- The upper front of a machine, with its screen and switches, over two recessed glass-like doors.
- Datum: x from the middle, z from the floor, y back from the front face.
- Posts stand at both sides, inner faces at x = ±450.
- Two 40 mm square frame bars lie from y = 85 to 125: the upper one's top at z = 1798.5, the lower one's underside at 1279.5. Both have M6 at x = ±350, y = 105.
- Screen: 378 x 304 mm front, centre at z = 1466. It and a computer weigh 7.2 kg, and hang on four M5 studs on the panel's back, at x = ±200, z = 1326 and 1606.
- 22 mm controls at x = 360, z = 1580, 1473, 1407 and 1341; a 16 mm lamp at 1513.
- Door pivots are screwed up into the lower bar, M5 at x = ±433, y = 95 and 115; door switches by M4 at x = ±48 and ±72, y = 105.
- Pressed by hand all day.
- One per machine, 120 a year.

I fold this panel from 1.5 mm steel, laser cut and powder coated. The four folded edges make it a tray, which keeps a face 896 x 522 mm stiff under a hand.

The sides are folded back 20 mm. Top and bottom go back 125 mm, to the rear of the frame bars, and lie against them. Two M6 screws at each level then hold the panel with no screw in its face. The lower flange also forms the ceiling over the recessed doors, so it has clearance holes for the pivots' M5 and the switches' M4 screws.

The panel stops 2 mm short of each post. The corners are relieved so that neighbouring folds don't meet.

The screen's cut-out is 379 x 305 mm, half a millimetre larger all round than the screen. The screen's four studs are welded on before the panel is coated; they are parts of their own, so the model leaves them out. The controls get standard 22.3 mm holes and the lamp 16.2 mm, in one column to the right of the screen.

The model, in OpenSCAD:

```openscad
// Control panel. Here y runs up from the floor and z forward from the front face, so the brief's z is y and its y is -z.

$fn = 96;

CLEAR = [[4, 4.5], [5, 5.5], [6, 6.6]];  // clearance holes
WIDTH = 1100;
HEIGHT = 1800;
SIDE = WIDTH / 2;
DOOR_HEAD = 1278;  // lower edge of the control panel
SHEET = 1.5;
GAP = 4;  // between two covers
POST_W = 100;
POST_D = 85;
PANEL_HALF = SIDE - POST_W - GAP / 2;
DOOR_T = 20;  // depth of the folded sides
PANE_X = [GAP / 2, 440];
STILE = 14;
PANE_PIVOT = PANE_X[1] - STILE / 2;
SCREEN = [378, 304];  // wide, high
SCREEN_Z = 1466;
CONTROL_X = 360;
STOP_Z = 1580;
LAMP_Z = 1513;
KEY_Z = [1473, 1407];
DATA_Z = 1341;
CONTROL_HOLE = 22.3;  // IEC 60947-5-1
TUBE = 40;
FRONT_Y = POST_D + TUBE / 2;
BAR_HOLES = [-350, 350];  // upright M6 holes of a cross bar
SWITCH_X = 60;  // middle of each door switch
SWITCH_SCREWS = 12;

// drilling directions, as rotations of +z: back through the face, down to the floor, and up
DOWN = [180, 0, 0];
FRONT = [90, 0, 0];
BACK = [-90, 0, 0];

eps = 0.01;
reach = FRONT_Y + TUBE / 2;

function span(size, middle = 0) = [middle - size / 2, middle + size / 2];

function length(limits) = abs(limits[1] - limits[0]);

// Every point of the given rows.
function grid(xs, ys, zs) = [for (x = xs, y = ys, z = zs) [x, y, z]];

// A rectangle with corners of radius r.
module outline(xs, ys, r) {
    offset(r = r) offset(delta = -r)
        translate([xs[0], ys[0]]) square([length(xs), length(ys)]);
}

module plate(xs, ys, limits, r) {
    translate([0, 0, limits[0]])
        linear_extrude(length(limits)) outline(xs, ys, r);
}

module drill(d, depth, places, along = DOWN) {
    for (p = places)
        translate(p) rotate(along)
            translate([0, 0, -eps]) cylinder(d = d, h = depth + 2 * eps);
}

// Section of a sheet with both edges folded down, bent to an inner radius of one thickness.
module folded(across, depth, t = SHEET) {
    intersection() {
        difference() {
            outline(across, [-2 * depth, 0], 2 * t);
            outline([across[0] + t, across[1] - t], [-3 * depth, -t], t);
        }
        translate([across[0] - 1, -depth]) square([length(across) + 2, depth + 1]);
    }
}

// A panel with its face on z = 0 and four edges folded back, the corners relieved.
module tray(xs, ys, sides, ends, t = SHEET) {
    translate([0, ys[1] - 2 * t, 0]) rotate([90, 0, 0])
        linear_extrude(length(ys) - 4 * t) folded(xs, sides, t);
    translate([xs[0] + 2 * t, 0, 0]) rotate([90, 0, 90])
        linear_extrude(length(xs) - 4 * t) folded(ys, ends, t);
}

end_switch_screws = [for (s = [-1, 1], x = span(2 * SWITCH_SCREWS, s * SWITCH_X)) x];

difference() {
    tray(span(2 * PANEL_HALF), [DOOR_HEAD, HEIGHT], DOOR_T, reach);
    plate(span(SCREEN[0] + 1), span(SCREEN[1] + 1, SCREEN_Z), [-SHEET - eps, eps], 1);
    drill(CONTROL_HOLE, SHEET, grid([CONTROL_X], [STOP_Z, KEY_Z[0], KEY_Z[1], DATA_Z], [0]));
    drill(16.2, SHEET, [[CONTROL_X, LAMP_Z, 0]]);
    drill(lookup(6, CLEAR), HEIGHT, grid(BAR_HOLES, [HEIGHT], [-FRONT_Y]), FRONT);
    drill(lookup(5, CLEAR), SHEET, grid(span(2 * PANE_PIVOT), [DOOR_HEAD], span(TUBE / 2, -FRONT_Y)), BACK);
    drill(lookup(4, CLEAR), SHEET, grid(end_switch_screws, [DOOR_HEAD], [-FRONT_Y]), BACK);
}
```
